This plate carries the gears and clutch of a fishing reel. Positions are (y, z) in mm from the body's centre.

- It lies on a frame ring 62 across, over three 3 mm studs at radius 26.5, at 0, 120 and 240 degrees.
- It holds a brake drum (9.6 neck) at (2.6, 0), the gear post (4.2 neck) at (-14.8, 0), and small posts (3 necks) at (-0.5, ±17.5) and (-19.3, 16.4).
- At (-23.9, 0) it keeps in an 8 mm tube, but clears a 4.5 mm clip.
- A lug, 2.6 x 3, passes through at (25.8, -5.5) and moves 5 down.
- Two wedges, 2 wide, dip 1.5 into it at (4.5, ±14), from 1.1 below to 2.3 above those points.
- A spring, 3.5 x 11, runs down from (12, -9), sunk 1.35, and pushes on the plate.
- Gear teeth load post and drum in opposite directions, up to 500 N.
- Salt air; 20,000 yearly.

Everything here is a flat pattern of holes, so the plate is pierced at two stations and blanked from brass C260, then tumbled and plated with black nickel. At 1.5 mm it is just thick enough for the wedges to dip in fully, and it gives the necks of the drum and posts a firm length to be staked in. Their holes are 0.05 mm over the necks; the stud holes have 0.1 mm, so that the plate lifts off easily.

The 5 mm hole at the tube lets the clip turn inside it, while its edge stops the tube. The lug gets a slot of 2.9 by 8.4 mm, the wedges windows of 2.8 by 4.4 mm. The spring lies in a window of its own length, whose lower end is its abutment, so it needs no bracket.

The narrowest web, 1.3 mm, is between the lug's slot and the rim. That is less than the sheet's thickness, and the first blanks should be checked there.

The model, in CadQuery:

```python
"""Mechanism plate."""

from math import cos, radians, sin
import cadquery as cq


def polar(radius, angle):
    return radius * cos(radians(angle)), radius * sin(radians(angle))


BODY_D = 62
PLATE_T = 1.5
POSTS = [polar(26.5, a) for a in (0, 120, 240)]
PILLARS = [(-0.5, 17.5), (-0.5, -17.5)]
MODULE = 0.5
DRIVE_MODULE = 0.4
GEAR_Z = 73
PINION_Z = 14
SPOOL_GEAR_Z, IDLER_BIG_Z, IDLER_SMALL_Z, WORM_GEAR_Z = 17, 53, 18, 18
SPOOL_Y = 2.6
DRIVE_Y = SPOOL_Y - DRIVE_MODULE * (GEAR_Z + PINION_Z) / 2
IDLER_Y = SPOOL_Y - MODULE * (SPOOL_GEAR_Z + IDLER_BIG_Z) / 2
WORM_Y = IDLER_Y - MODULE * (IDLER_SMALL_Z + WORM_GEAR_Z) / 2
PRESS = 5
WEDGES, WEDGE_W = [(4.5, 14), (4.5, -14)], 2
RETURN_AT = (12, -9)
RETURN_D = 3.5
RETURN_L = 11
LUG, LUG_W, LUG_H = (25.8, -5.5), 2.6, 3
LUG_SLOT = (LUG_W + 0.3, LUG_H + PRESS + 0.4, 0.5)
DOG_TURN = radians(145)
DOG_PIVOT = (13.1, -10.9)
DOG_AT = (
    DRIVE_Y + DOG_PIVOT[0] * cos(DOG_TURN) - DOG_PIVOT[1] * sin(DOG_TURN),
    DOG_PIVOT[0] * sin(DOG_TURN) + DOG_PIVOT[1] * cos(DOG_TURN),
)
STUD_D = 3
DRUM_NECK = 9.6
MAIN_NECK = 4.2
PLATE_HOLES = [
    ((SPOOL_Y, 0), DRUM_NECK + 0.05),
    ((DRIVE_Y, 0), MAIN_NECK + 0.05),
    ((WORM_Y, 0), 5),
    *[(p, STUD_D + 0.1) for p in POSTS],
    *[(p, 3.05) for p in [*PILLARS, DOG_AT]],
]


def windows(places, width, height, radius):
    return (
        cq.Workplane("XY")
        .pushPoints(places)
        .rect(width, height)
        .extrude(PLATE_T)
        .edges("|Z")
        .fillet(radius)
    )


plate = cq.Workplane("XY").circle(BODY_D / 2).extrude(PLATE_T)
for place, diameter in PLATE_HOLES:
    plate = plate.cut(cq.Workplane("XY").center(*place).circle(diameter / 2).extrude(PLATE_T))

plate = plate.cut(windows([(LUG[0], LUG[1] - PRESS / 2)], *LUG_SLOT))
plate = plate.cut(windows([(y, z + 0.7) for y, z in WEDGES], WEDGE_W + 0.8, 4.4, 0.6))
# the return spring lies in this window, and bears on its lower end
plate = plate.cut(
    windows([(RETURN_AT[0], RETURN_AT[1] - RETURN_L / 2)], RETURN_D + 0.4, RETURN_L, 0.4)
)

result = plate
```
